In a heated leg wrap, a 24 V heating mat lies under conductive strips that carry pulses to the skin. This layer keeps the two apart electrically, also when the wrap is damp with sweat. 8,000 a year.

Positions from the wrap's lower front corner, y up, mm:

- Mat: corners (−130, 70), (−130, 478), (−292, 512), (−455, 150). A tail 40 wide leads from it to the cable exit.
- Strips, 14 wide: on arcs about (−62, 1060), radii 599 to 735 from 7.7 to 21.8° and 854 to 989 from 4.7 to 23.3°, measured from straight down toward −x; then on to the exit, where they end side by side, 8 apart and 15 inside the wrap's edge.
- Exit: (−555, 297), on the straight edge from (−352, 650) to (−618, 189). The heater's wires pass under the layer there and the strips' wires over it, in a boot 30 wide.
- Elsewhere the wrap's edge lies at least 47 outside mat and strips; its outer 9 are stitched.
- Overlap mat and strips by 12 or more. Withstand 4 kV. 45 °C, bends round a calf.

A hole anywhere would defeat this layer, so it is one plain sheet without openings, to be bonded in place. I use electrical-grade EPDM, 0.5 mm thick. It bends with the leg and bears 45 °C, and 4 kV across it is 8 kV/mm.

The outline follows whichever reaches further, mat or strips, and laps both by about 14 mm or more. The lowest row of strips is the tightest place. Everywhere but at the exit it stays clear of the stitched edge. There the film has to run under the edge's binding, since the strips end 15 mm inside the edge. Stitches in the outer 9 mm right next to the boot would leave under 7 mm of whole film round the strips, not 12. So I ask the binding's designer to fix it with a flexible, waterproof glue instead of stitches for 12 mm on either side of the boot. This must be settled before wraps are made. The stitches that cross the tab beyond that leave 13 mm.

At the exit a tab runs right out to the wrap's edge. It is about 83 mm wide there, against the boot's 30, so the heater's wires and the strips' wires stay on opposite sides of the film as far as the wrap's edge. The boot's last 6 mm lie outside it, and there the wires' own insulation parts them.

The corners are rounded, by up to 35 mm on the upper side, so that they don't lift. A steel-rule die cuts the shape in one stroke.

The part in CadQuery (millimetres):

```python
"""Wrap barrier."""

import cadquery as cq

FILM_T = 0.5
WRAP_OUTLINE = [(0, 0, 32), (0, 537, 36), (-192, 537, 60), (-352, 650, 26), (-618, 189, 26), (-445, 74, 200), (-185, 0, 200)]  # x, y, corner
# The tab crosses the wrap's edge, which must be glued, not stitched, for 12 on either side of the boot
WRAP_FILM = [(-108, 45, 30), (-108, 492, 30), (-305, 536, 35), (-372, 390, 20), (-565, 318, 5), (-595, 265, 5), (-478, 198, 20), (-486, 133, 25),
             (-310, 76, 200)]


def cornered(corners):
    """An outline through corners (x, y, radius)."""
    points = [(x, y) for x, y, _ in corners]
    outline = cq.Sketch().polygon(points + points[:1])
    for x, y, r in corners:
        outline.reset().vertices(cq.selectors.NearestToPointSelector((x, y, 0))).fillet(r)
    return outline.reset()


def film(corners, outline, t):
    """Its tab runs out to the garment's edge, in the boot's throat."""
    garment = cq.Workplane("XY").placeSketch(cornered(outline)).extrude(t)
    return cq.Workplane("XY").placeSketch(cornered(corners)).extrude(t).intersect(garment)


result = film(WRAP_FILM, WRAP_OUTLINE, FILM_T)
```
